Design the bracket that carries and locates the rear of a folding brake on its stand. Two brackets go on each stand, 800 a year.

The datum is the rear face of the stand's leg, with heights from the floor. The leg is a 30 square tube that ends at 763, and the bracket is welded to that face.
- The brake's rear rail is 40 × 40, with its corners rounded to 2. Its underside rests at 738 and its front face stands 5 behind the datum. That face sets the brake's position front to back.
- Two M8 bolts hang down from the rail, 25 behind the datum and 29 to each side of the leg's middle. Wing nuts, 40 across the wings, are tightened from below by hand.

Expect about 500 N downward. The brake is lifted on and off at every site, in all weathers.

The rail needs one face to rest on and one to stand against, which is what an angle gives. I saw 80 of S235 angle, 45 × 30 × 5, mill out its root, weld it to the leg and coat it with the frame.

- The upright is 30 high and 5 thick, from 733 to 763. Welded to the leg, it puts the rail's front face at the required 5.
- Rolled angle has a root radius of about 4.5, and the rail's corners have only 2. Left so, a rail lying flat would stand 2.5 off the upright, and its bolts would miss the holes, which give only 0.5. So the root is milled out to a radius of 1 at most, over the whole 80.
- The flat leg reaches 45 back, so the 40 rail is carried over its full depth.
- 500 N at 20 from the upright is 10 N m. On 80 × 5 of section (333 mm³) that is 30 MPa.
- Two 9 holes, at 25 back and ±29, let the hanging bolts drop through. The wing nuts turn 5 clear of the leg's face.
- A length of 80 leaves 11 from each hole's centre to the end.

The part in FreeCAD (millimetres):

```python
"""Rear seat. y = 0 is the leg's rear face, and z = 0 the seat's underside, 733 from the floor."""

import FreeCAD as App
import Part
from FreeCAD import Vector

clear_m8 = 9
rail_size = 40
rail_y = 596
rail_front = rail_y - rail_size / 2
rear_seat = (45, 30, 5)
seat_length = 80
rear_seat_y = rail_front - rear_seat[2]
seat_bolt_x = 29
rear_seat_holes = rail_y - rear_seat_y


def seat_angle(flat, upright, wall, hole_y):
    corner = Vector(-seat_length / 2, 0, 0)
    seat = Part.makeBox(seat_length, flat, wall, corner)
    seat = seat.fuse(Part.makeBox(seat_length, wall, upright, corner)).removeSplitter()
    for side in (-1, 1):
        seat = seat.cut(Part.makeCylinder(clear_m8 / 2, wall, Vector(side * seat_bolt_x, hole_y, 0)))
    return seat


result = seat_angle(*rear_seat, rear_seat_holes)
Part.show(result)
```
